A chain pulls a cart along a floor track, and its idler sits on an upright plate beside the track; this part joins that plate to the track beam. Measured from the beam's outer face and the floor, the plate's near face is 143 mm out and its lower edge 44 mm up. A cart rail on the beam has its underside 107 mm up. Only the last 104 mm of the plate's length is free, as the idler's slide moves over the rest. The chain runs parallel to the beam, 95 mm out and 102 mm up, and loads the idler with 9.6 kN along the track at rated pull. Forty a year are welded into indoor track frames.

The idler's pull acts along the track, 95 mm from the beam, so the stub is a short cantilever bent sideways: 9.6 kN x 95 mm = 912 N m. It should therefore be deep along the track and shallow in height.

S235 tube of 60 x 100 x 5 mm, laid on its side, does that. At its root the bending stress is about 25 MPa. The 60 mm side fits between the plate's lower edge and the rail, with 3 mm left under the rail. The 100 mm side leaves 4 mm to the slide at its innermost setting.

The tube is sawn square to 143 mm and welded at both ends. At the beam the rail, 20 mm wide, keeps the torch off the top seam, so the tube is welded there on its other three sides. With a 3.5 mm throat, and 50 mm counted of each upright seam, the bending puts 9.1 kN on each (52 MPa), and the pull, 58 mm above the bottom seam, another 5.6 kN (32 MPa). Together that is about 61 MPa, where fillets on S235 bear about 200 MPa. A closed section also takes the twist from the chain running 28 mm above its centre. One 6 mm hole vents it during welding.

The part in build123d (millimetres):

```python
"""Idler stub."""

import math
from collections import namedtuple
from build123d import *

Section = namedtuple("Section", "kind w h wall", defaults=(0, 0))
Bore = namedtuple("Bore", "at along d depth kind pitch sink", defaults=("plain", 0, 0))
FRAME_TUBE = Section("box", 60, 100, 5)
TRACK_TUBE = Section("box", 120, 120, 4)
UPPER_TUBE = Section("box", 60, 120, 5)
THICK = 20
Roller = namedtuple("Roller", "pitch teeth links roller pin inner height tooth tip yoke lift")
CHAIN_08B = Roller(12.7, 19, 180, 8.5, 4.45, 11.3, 12, 7, 41, 25, 18)
CHAIN_10B = Roller(15.875, 23, 572, 10.2, 5.08, 13.3, 15, 9, 62, 30, 22)
FORK_CENTRES, CART_CENTRES = ((chain.links - chain.teeth) * chain.pitch / 2 for chain in (CHAIN_08B, CHAIN_10B))
TRACK_X = 795
CROSS_MEMBER_Y = -1620
TRACK_OUT = TRACK_X + TRACK_TUBE.w / 2
LOWER_WHEEL_Y = (-1000, 1000)
UPPER_Y = (1950, 5350)
UPPER_WHEEL_Y = (UPPER_Y[0] + 70, UPPER_Y[1] - 70)
BEARING_W = 15
SPACER_L = 13
IDLER_PLATE_L = 270
IDLER_OFFSET = BEARING_W + SPACER_L + THICK  # from the chain to the plate
TOW_Y = {"lower cart": LOWER_WHEEL_Y[0] - 45, "upper cart": UPPER_WHEEL_Y[1] + (UPPER_TUBE.h + THICK) / 2}
TOW_FROM_END = TOW_Y["lower cart"] - CROSS_MEMBER_Y - IDLER_PLATE_L
IDLERS = {"lower cart": (600, TOW_Y["lower cart"] - TOW_FROM_END), "upper cart": (950, TOW_Y["upper cart"] + TOW_FROM_END - CART_CENTRES)}


def rect(x0, x1, y0, y1, r=0):
    with BuildSketch() as sketch:
        with Locations(((x0 + x1) / 2, (y0 + y1) / 2)):
            RectangleRounded(x1 - x0, y1 - y0, r) if r else Rectangle(x1 - x0, y1 - y0)
    return sketch.sketch


def centred(w, h, r=0):
    return rect(-w / 2, w / 2, -h / 2, h / 2, r)


def poly(*corners):
    with BuildSketch() as sketch:
        Polygon(*corners, align=None)
    return sketch.sketch


def discs(d, centres=((0, 0),)):
    with BuildSketch() as sketch:
        with Locations(*centres):
            Circle(d / 2)
    return sketch.sketch


def section_sketch(s):
    """Stock section; a hollow one has corners of two walls' radius (EN 10219)."""
    if s.kind == "box":
        return centred(s.w, s.h, 2 * s.wall) - centred(s.w - 2 * s.wall, s.h - 2 * s.wall, s.wall)
    if s.kind == "angle":
        return poly((0, 0), (s.w, 0), (s.w, s.wall), (s.wall, s.wall), (s.wall, s.h), (0, s.h))
    return discs(s.w) if s.kind == "round" else centred(s.w, s.h)


def layer(sketch, z0, z1, mode=Mode.ADD, plane=Plane.XY):
    extrude(plane.offset(z0) * sketch, z1 - z0, dir=plane.z_dir, mode=mode)


def drill(holes):
    cutters = [Solid.make_cylinder(h.d / 2, h.depth, Plane(h.at, z_dir=h.along)) for h in holes]
    cones = [Solid.make_cone(h.sink / 2, 0, h.sink / 2, Plane(h.at, z_dir=h.along)) for h in holes if h.sink]
    cones += [Solid.make_cone(h.d / 2, 0, 0.3 * h.d, Plane(h.at, z_dir=h.along).offset(h.depth)) for h in holes if h.kind == "blind"]
    for tools in (cutters, cones):
        if tools:
            add(tools, mode=Mode.SUBTRACT)


def in_face(s, face, d, spots, kind="plain", depth=None, sink=0):
    """Holes in one face of a section at (across, along) spots: through the wall of a tube, or through a bar."""
    nx, ny = {"+x": (1, 0), "-x": (-1, 0), "+y": (0, 1), "-y": (0, -1)}[face]
    depth = depth or (s.wall + 1 if s.wall else s.w if nx else s.h)
    return [Bore((nx * s.w / 2, a, z) if nx else (a, ny * s.h / 2, z), (-nx, -ny, 0), d, depth, kind, 0, sink) for a, z in spots]


def vent(s, z, face="-y"):
    """Lets the air out of a tube that is welded shut"""
    return in_face(s, face, 6, [(0, z)])


def with_stock(builder, **stock):
    """The finished piece, with the stock and hole list that its programs are written from."""
    piece = builder.part
    piece.stock = stock
    return piece


section = FRAME_TUBE
length = IDLERS["upper cart"][0] + IDLER_OFFSET - TRACK_OUT
holes = vent(FRAME_TUBE, 60)
bevels = None

with BuildPart() as bar:
    if bevels:
        start, end = (math.tan(math.radians(b)) for b in bevels)
        layer(section_sketch(section), -section.h, length + section.h)
        split(bisect_by=Plane((0, 0, 0), z_dir=(0, -start, 1)), keep=Keep.TOP)
        split(bisect_by=Plane((0, 0, length), z_dir=(0, -end, 1)), keep=Keep.BOTTOM)
    else:
        layer(section_sketch(section), 0, length)
    drill(holes)

result = with_stock(bar, section=section, length=length, holes=list(holes), bevels=bevels)
```
